A pool robot, 20,000 a year, needs a dry housing for two drive motors (42 × 108 mm), a board and the lower end of its pump motor, at 4 m depth. Origin: floor under the robot's middle, x across, z up. The drive motors lie on y 0, z 62, and enter on cartridges with 47 mm spigots and 2.5 mm O-rings, seated at x ±121 with screws 22 mm off the axis each way. The pump motor hangs from a cover at z 110; its 16 mm rear spigot ends at z 85, and its 8 mm shaft leaves downward through two 22 × 7 mm seals from z 26. The chassis floor at z 27 has screw holes at (±92, ±20) and, in the middle, a through hole for the seals' housing, which narrows downward from 27.5 to 27 mm. The 72 × 61 mm board, with holes at ±28, ±26, lies at x 69, z 87. Basket doors at y ±56 need backing against suction.

Four metres of water load the walls with 0.039 MPa. With 4 mm walls over a 73 mm height, bending is about 0.5 × 0.039 × (73/4)² = 6.5 MPa, which PBT-GF30 takes easily. It also moves little in water, so the sealing faces keep their shape. Injection moulding forms the deep room, with slides for the end ports.

Each port is 51 mm in bore, which leaves a 2 mm gap for the 2.5 mm O-ring. The top flange has a groove 2.3 mm deep for a 3 mm cord, squeezed 23%, and twelve screw bosses outside it.

A tube rises from the floor between the drive motors. Its 16.1 mm bore centres the pump motor's rear spigot over the seals and keeps loose leads off the shaft.

Feet and board posts are moulded in. Six outside fins end at y ±55.7, just behind the basket doors.

The part in CadQuery (millimetres):

```python
"""Motor box."""

import math
import cadquery as cq

DRAFT, LEAST_DRAFT = 1.0, 0.6
PILOT = 2.9
BOSS = 7.6
DRIVE_Z = 62
TUB_Z = 24
TUB_WALL = 3
BOX_X, BOX_Y, BOX_Z, BOX_WALL, BOX_FLANGE, BOX_CORNER = 112, 35, (33, 110), 4, 11.5, 9
BOX_SCREWS = [(sx * x, sy * y) for x, y in ((28, BOX_Y + 6.5), (84, BOX_Y + 6.5), (BOX_X + 5, BOX_Y - 2.4)) for sx in (1, -1) for sy in (1, -1)]
PROP_X, PROP_Y, PROP_Z = 60, 55.7, (45, 146)  # fins that back the baskets' doors against the suction
BOX_FEET = [(sx * 92, sy * 20) for sx in (1, -1) for sy in (1, -1)]
MOTOR_X = 121
SEAL = (22, 7)
NOSE_D = 26.6
CAP_SCREWS = [(sy * 22, sz * 22) for sy in (1, -1) for sz in (1, -1)]
PUMP_Z = 190
PUMP_LONG = 100
PUMP_TAIL = (16, 5)  # diameter and length of the pump motor's rear spigot
BOARD_AT = (69, 0, 87)
BOARD_HOLES = [(sx * 28, sy * 26) for sx in (1, -1) for sy in (1, -1)]
X = cq.Vector(1, 0, 0)
Z = cq.Vector(0, 0, 1)


def tan(degrees):
    return math.tan(math.radians(degrees))


def pad(start, way, length, width, height, draft=0, r=0):
    """A prism on a rectangle centred on its start; the draft narrows it on its way."""
    profile = cq.Sketch().rect(length, width)
    if r:
        profile = profile.vertices().fillet(r)
    return cq.Workplane(cq.Plane(start, X, way)).placeSketch(profile).extrude(height, taper=draft)


def peg(start, way, length, d, draft=0):
    """A pin, boss or hole of diameter d at its start, narrowing by the draft."""
    start = cq.Vector(*start)
    if draft:
        return cq.Solid.makeCone(d / 2, d / 2 - length * tan(draft), length, start, way)
    return cq.Solid.makeCylinder(d / 2, length, start, way)


def pilot(start, way, depth):
    """The cored hole in which a 3.5 screw forms its thread."""
    return peg(start, way, depth, PILOT, LEAST_DRAFT)


def seat_bore(start, way, d, depth, lead):
    """A straight seat for a bush, seal or O-ring, with a lead-in of 20 degrees."""
    return cq.Workplane(obj=peg(start, way, depth, d)).union(peg(start, way, lead + 1, d + 2 * lead * tan(20), 20))


CAP_RING = 2.5
CAP_SPIGOT = 47
PORT_D, PORT_LEAD, PORT_GLAND = CAP_SPIGOT + 1.6 * CAP_RING, 2, 3.3  # bore, lead-in and width of the end cap's O-ring seat
FLOOR_SEALS_Z = TUB_Z + 2  # the lower face of the seals on the pump motor's lower shaft
GUIDE_D, GUIDE_BORE, GUIDE_LEAD = 21, PUMP_TAIL[0] + 0.1, 1  # the tube round that shaft, at its mouth
GUIDE_TOP = PUMP_Z - PUMP_LONG - 1


def box_pad(grow, height, draft=0):
    """The box's plan, grown all round, taken down from its top."""
    return pad((0, 0, BOX_Z[1]), -Z, 2 * (BOX_X + grow), 2 * (BOX_Y + grow), height, draft, BOX_CORNER + grow)


def box_room():
    return box_pad(-BOX_WALL, BOX_Z[1] - BOX_Z[0] - BOX_WALL, 0.55)


def motor_port(way):
    return peg((way * MOTOR_X, 0, DRIVE_Z), X * -way, 16, CAP_SPIGOT + 0.5, 0.55)


def board_hollows():
    """Flutes in the outside, which core out the board's posts."""
    flutes = []
    for x, y in BOARD_HOLES:
        for start, under in ((4.5, 2.5), (-1.8, 11.5)):
            inner, outer = abs(y) + start, BOX_Y + 4
            flutes.append(pad((BOARD_AT[0] + x, math.copysign((inner + outer) / 2, y), BOX_Z[0]), Z,
                              4, outer - inner, BOARD_AT[2] - under - BOX_Z[0], 0.55, 1.5))
    return flutes


def board_post(x, y):
    """A post for the board, rounded towards the room and rooted in the wall."""
    inner, wall = abs(y) - BOSS / 2, BOX_Y - 3
    bottom = BOX_Z[0] + 1
    height = BOARD_AT[2] - bottom
    grow = height * tan(0.55)
    corners = "<Y" if y > 0 else ">Y"
    foot = cq.Sketch().rect(BOSS + 2 * grow, wall - inner + 2 * grow).vertices(corners).fillet(3.7 + grow)
    head = cq.Sketch().rect(BOSS, wall - inner).vertices(corners).fillet(3.7)
    return (
        cq.Workplane("XY", origin=(x, math.copysign((inner + wall) / 2, y), bottom))
        .placeSketch(foot, head.moved(cq.Location(cq.Vector(0, 0, height))))
        .loft(ruled=True)
    )


low, top = BOX_Z
under, seals = top - 4.3, FLOOR_SEALS_Z + 2 * SEAL[1]

box = box_pad(0, top - low, 0.55).union(box_pad(BOX_FLANGE, top - under))

for way in (1, -1):
    box = box.union(peg((way * (BOX_X - 2), 0, DRIVE_Z), X * way, MOTOR_X - BOX_X + 2, 56.6, 0.6))
    for y, z in CAP_SCREWS:
        box = box.union(peg((way * (BOX_X - 2), y, DRIVE_Z + z), X * way, MOTOR_X - BOX_X + 2, BOSS + 0.3, 0.6))
    for y, z in CAP_SCREWS:
        box = box.cut(pilot((way * MOTOR_X, y, DRIVE_Z + z), X * -way, 11))
    box = box.cut(motor_port(way))
    box = box.cut(seat_bore((way * MOTOR_X, 0, DRIVE_Z), X * -way, PORT_D, PORT_LEAD + PORT_GLAND, PORT_LEAD))
    for x in (-PROP_X, 0, PROP_X):
        box = box.union(pad((x, way * (BOX_Y - 2 + PROP_Y) / 2, under + 1), -Z, 3, PROP_Y - BOX_Y + 2, under + 1 - PROP_Z[0], 0.55))

for x, y in BOX_SCREWS:  # each boss is tied to the wall
    box = box.union(peg((x, y, under), -Z, 9.2, BOSS, 0.6))
    inward = cq.Vector(math.copysign(min(abs(x), BOX_X - BOX_CORNER), x) - x, math.copysign(BOX_Y - BOX_CORNER, y) - y, 0)
    tie = cq.Workplane(cq.Plane((x, y, under), inward, -Z)).center(8.5 / 2, 0).rect(8.5, 2.8).extrude(9.1, taper=0.6)
    box = box.union(tie)

box = box.cut(box_room())
for x, y in BOX_SCREWS:
    box = box.cut(pilot((x, y, top), -Z, 12))

# groove of the O-ring, squeezed 23%
box = box.cut(box_pad(2, 2.3).cut(box_pad(-2, 2.3)))

for x, y in BOX_FEET:
    box = box.union(peg((x, y, low), -Z, low - TUB_Z - TUB_WALL, BOSS + 0.4, DRAFT))
    box = box.union(peg((x, y, low + BOX_WALL), Z, 4, BOSS, DRAFT))
    box = box.cut(pilot((x, y, TUB_Z + TUB_WALL), Z, 11))

for x, y in BOARD_HOLES:
    x = BOARD_AT[0] + x
    box = box.union(board_post(x, y))
    box = box.cut(pilot((x, y, BOARD_AT[2]), -Z, 9))
for flute in board_hollows():
    box = box.cut(flute)

box = box.union(peg((0, 0, low), -Z, low - FLOOR_SEALS_Z + 1.5, NOSE_D + 0.1, 0.55))
box = box.union(peg((0, 0, low + 1), Z, seals + 2.5 - low - 1, NOSE_D + 0.3, DRAFT))
# the tube centres the pump motor's rear spigot on the seals, and keeps the leads off the shaft
box = box.union(peg((0, 0, GUIDE_TOP), -Z, GUIDE_TOP - seals, GUIDE_D, -LEAST_DRAFT))
box = box.cut(peg((0, 0, GUIDE_TOP), -Z, GUIDE_LEAD + 1, GUIDE_BORE + 2 * GUIDE_LEAD * tan(35), 35))
box = box.cut(peg((0, 0, GUIDE_TOP - GUIDE_LEAD), -Z, GUIDE_TOP - GUIDE_LEAD - seals, GUIDE_BORE, -LEAST_DRAFT))
box = box.cut(seat_bore((0, 0, FLOOR_SEALS_Z - 1.5), Z, SEAL[0], 2 * SEAL[1] + 1.5, 1.5))

result = box
```
